This is the fixed core of a drone's hanging motor: it carries the windings and both bearings.

Datum: motor axis at the pod's flat underside; depths run down.

- The pod's floor, 2.5 mm thick, has an 18 mm centring hole and four M3 × 8 screws from above on a 32 mm circle. A wire slot lies 27 mm off the axis, for three 2 mm leads side by side.
- The wound stator has a 24 mm bore and 62 mm outside, from 9 to 17 mm deep. Its coils, which begin 39 mm across, reach up to 7 mm deep.
- Upper bearing: 16 mm outside, 2 to 7 mm deep. Lower: 19 mm outside, 14 to 19 mm deep; it receives 45 N of upward thrust. It goes in already pressed on the shaft.
- The spinning rim, 70 mm outside, begins 6 mm deep.
- Torque 1.3 N m.
- Open to damp air; 600 a year.

Both bearing seats and the stator's seat must share one axis, so I turn them on one piece of 6061-T6 and mill the holes afterwards.

The hub is 23.94 mm outside and slips into the stator, which is bonded against a shoulder 9 mm down. The torque loads that bond with only 1,300 / 12 = 108 N.

A 14 mm waist between the bearings forms two shoulders. The lower one takes the thrust. The upper seat, 15.99 mm, is a press fit. The lower is 19.02 mm, so the bearing that arrives on its shaft slides in and is bonded.

A 70 mm disc, 5 mm thick, stays 1 mm above the rim. At the screws it is 5.5 mm thick, the full length that M3 × 8 leaves below the pod's floor. A recess in its top face leaves 1.5 mm of metal and saves weight. Of six 9.5 mm holes, one lies under the wire slot.

The part in OpenSCAD (millimetres):

```openscad
// Motor base.

$fn = 192;

eps = 0.01;

MOTOR_PCD = 32;
MOTOR_PILOT = 18;
PHASE_X = 27;
MOTOR_D = 70;
BASE_T = 5;
BASE_PAD = 5.5;
HUB_D = 24;
HUB_END = -19;
BEARING_D = [16, 19];
BEARING_Z = [-7, -19];
BEARING_W = 5;
STATOR_Z = -17;
STATOR_H = 8;

module ring(outer, bore, height, bottom = 0) {
    translate([0, 0, bottom])
        linear_extrude(height)
            difference() {
                circle(d = outer);
                circle(d = bore);
            }
}

BASE_RECESS = [20, 33.5, 3.5];  // inner radius, outer radius, depth
BASE_VENTS = [6, 9.5];          // count, diameter

// The outside, from the hub's end up to the pilot.
function base_profile() =
    let (
        hub = HUB_D / 2 - 0.03,
        rim = MOTOR_D / 2,
        seat = STATOR_Z + STATOR_H,
        pilot = MOTOR_PILOT / 2 - 0.03,
        pad = MOTOR_PCD / 2 + 3
    )
    [
        [hub - 0.5, HUB_END], [hub, HUB_END + 0.5],
        [hub, seat], [hub + 1.5, seat],
        [hub + 1.5, -BASE_PAD], [pad, -BASE_PAD],
        [pad, -BASE_T], [rim - 0.8, -BASE_T], [rim, 0.8 - BASE_T],
        [rim, -0.8], [rim - 0.8, 0],
        [pilot, 0], [pilot, 1.2], [pilot - 0.3, 1.5]
    ];

BASE_WAIST = 14;

// Bearing seats, as radii
small = (BEARING_D[0] - 0.01) / 2;
large = (BEARING_D[1] + 0.02) / 2;
upper = BEARING_Z[0];
lower = BEARING_Z[1] + BEARING_W;

difference() {
    rotate_extrude()
        polygon(concat(base_profile(), [
            [small, 1.5], [small, upper],
            [BASE_WAIST / 2, upper], [BASE_WAIST / 2, lower],
            [large, lower], [large, HUB_END]
        ]));

    ring(2 * BASE_RECESS[1], 2 * BASE_RECESS[0], 4, -BASE_RECESS[2]);

    // Vents
    for (i = [0 : BASE_VENTS[0] - 1])
        rotate([0, 0, i * 360 / BASE_VENTS[0]])
            translate([PHASE_X, 0, 0])
                cylinder(d = BASE_VENTS[1], h = 3 * BASE_T, center = true);

    // Motor screws
    for (x = [-1, 1], y = [-1, 1])
        translate([x * MOTOR_PCD / sqrt(8), y * MOTOR_PCD / sqrt(8), 0])
            cylinder(r = 1.5, h = 2 * (BASE_PAD + eps), center = true);
}
```
